Design the side plate that takes the knee servo's torque into a walking robot's shin. Origin on the knee axis, x toward the foot, depth outward from the middle of the knee, mm.

Servo horn: two arms along x, outer holes at ±14, arm tips of 1.8 radius. The arms lie at depth 17.5 to 19. The hub is 6.8 in diameter and ends at 19.6. Each arm takes a 1.6 × 4 screw from outside. The servo housing turns inside depth 16.

Shin web: 4 thick, standing on your centre line. It has a bar at x = 20 to 22.5 and tenons at 26.5 to 29 and 52.3 to 55.3, all reaching to depth 20. A 2 mm screw enters its edge at x = 24.5. Below x = 57.6 the web spreads out under your end.

The servo stalls at 0.3 N m. The foot touches down at x = 89. A sideways push there adds 11 N along the plate. 120 a year, used indoors.

All of the knee's torque enters here, so the horn must sit without play. The plate is PLA, 3.7 mm thick, printed on its outer face with the horn's pocket up.

The pocket follows both arms with 0.1 mm to spare and leaves a 1 mm floor. Two screws draw the arms against that floor. A stall pushes each arm sideways with 300 N mm / 28 mm = 10.7 N, and the push at the foot adds 11 / 2 = 5.5 N along it: √(10.7² + 5.5²) = 12 N together. So at a friction of about 0.2 each screw must pull with 12 / 0.2 = 60 N to keep the horn from shifting in its 0.1 mm. The hub passes through a 7 mm bore, so the horn's own screw can be reached. Above the knee the plate narrows to a 3 mm radius round the upper arm.

Below, it tapers from 15 mm wide to 7.4 mm at x = 57.5, as the bending falls toward the foot. Windows lighten it. Beside the first one, a stall bends the rails with about 3 MPa. That window narrows onto the web's bar, so the rails are propped against a knock from the side. Two mortises take the tenons, with corner reliefs so that square edges seat, and one screw holds the joint shut.

The part in CadQuery (millimetres):

```python
"""Tibia driven side."""

import math
import cadquery as cq

FIT = 0.1
RELIEF_D = 1
CLEAR_D = 2.2
HUB_D = 6.8
HORN_TOP = 19
HORN_TIP_R = 1.8
LONG_HORN = 14
HORN_HOLE_D = 1.8
YOKE_OUT, CHEEK_T = 20, 3.7
YOKE_IN = YOKE_OUT - CHEEK_T
CHEEK_TIP_R = 3
SHIN_R, SHIN_END, SHIN_END_W, WEB_T = 7.5, 57.5, 7.4, 4
SHIN_END_R = 1.5
TOP_BAR, FORK_PRONG, TENON = (20, 22.5), (26.5, 29), (52.3, 55.3)
SHIN_SCREW_X = (TOP_BAR[1] + FORK_PRONG[0]) / 2
SHIN_WINDOWS = [(28.5, 2.9, 39.7, 2.5), (42.5, 1.6, 49.5, 1.3)]  # from, half width, to, half width
KNEE_WINDOW_W = 8.2
KNEE_GUSSET_X = 14.5
BOTH = (1, -1)


def inner_plane(x=0):
    return cq.Workplane("XY", origin=(x, 0, YOKE_IN))


def from_half(half):
    return half + [(x, -y) for x, y in half[::-1]]


def plate(half):
    """A prism as thick as the cheek, from the upper half of its outline."""
    return inner_plane().polyline(from_half(half)).close().extrude(CHEEK_T)


def taper(root_r, tip_r, reach, height):
    """An arm: two circles and their tangents."""
    sine = (root_r - tip_r) / reach
    cosine = math.sqrt(1 - sine ** 2)
    way = math.copysign(1, reach)
    root_x, root_y = root_r * sine, root_r * cosine
    tip_x, tip_y = reach + tip_r * sine, tip_r * cosine
    return (
        inner_plane()
        .moveTo(root_x, root_y)
        .lineTo(tip_x, tip_y)
        .threePointArc((reach + way * tip_r, 0), (tip_x, -tip_y))
        .lineTo(root_x, -root_y)
        .threePointArc((-way * root_r, 0), (root_x, root_y))
        .close()
        .extrude(height)
    )


def mortise(x, length, width):
    """A square-cornered opening, with a relief at each corner."""
    reliefs = (
        inner_plane(x)
        .rarray(length - RELIEF_D / 2, width - RELIEF_D / 2, 2, 2)
        .circle(RELIEF_D / 2)
        .extrude(CHEEK_T)
    )
    return inner_plane(x).rect(length, width).extrude(CHEEK_T).union(reliefs)


def shin(window_x):
    """A tibia side below the knee, with its windows and the mortises for the web."""
    body = plate([(0, SHIN_R), (SHIN_END, SHIN_END_W / 2)]).edges("|Z and >X").fillet(SHIN_END_R)
    body = body.union(inner_plane().circle(SHIN_R).extrude(CHEEK_T))
    # The knee window narrows to the web's top bar, so that its rails bear a knock from the side
    body = body.cut(plate([
        (window_x, KNEE_WINDOW_W / 2),
        (KNEE_GUSSET_X, KNEE_WINDOW_W / 2 - 0.3),
        *[(x + FIT, WEB_T / 2 + FIT) for x in TOP_BAR],
    ]))
    for x0, w0, x1, w1 in SHIN_WINDOWS:
        body = body.cut(plate([(x0, w0), (x1, w1)]))
    for x0, x1 in (FORK_PRONG, TENON):
        body = body.cut(mortise((x0 + x1) / 2, x1 - x0 + 2 * FIT, WEB_T + 2 * FIT))
    return body


side = (
    shin(LONG_HORN)
    .union(taper(SHIN_R, CHEEK_TIP_R, -LONG_HORN, CHEEK_T))
    .union(inner_plane(LONG_HORN).circle(CHEEK_TIP_R).extrude(CHEEK_T))
)

# The horn's pocket, the bore for its hub and a hole over each arm
for way in BOTH:
    side = side.cut(taper(HUB_D / 2 + FIT, HORN_TIP_R + FIT, way * LONG_HORN, HORN_TOP - YOKE_IN))
for x, diameter in (
    (0, HUB_D + 2 * FIT),
    (LONG_HORN, HORN_HOLE_D),
    (-LONG_HORN, HORN_HOLE_D),
    (SHIN_SCREW_X, CLEAR_D),
):
    side = side.cut(inner_plane(x).circle(diameter / 2).extrude(CHEEK_T))

result = side
```
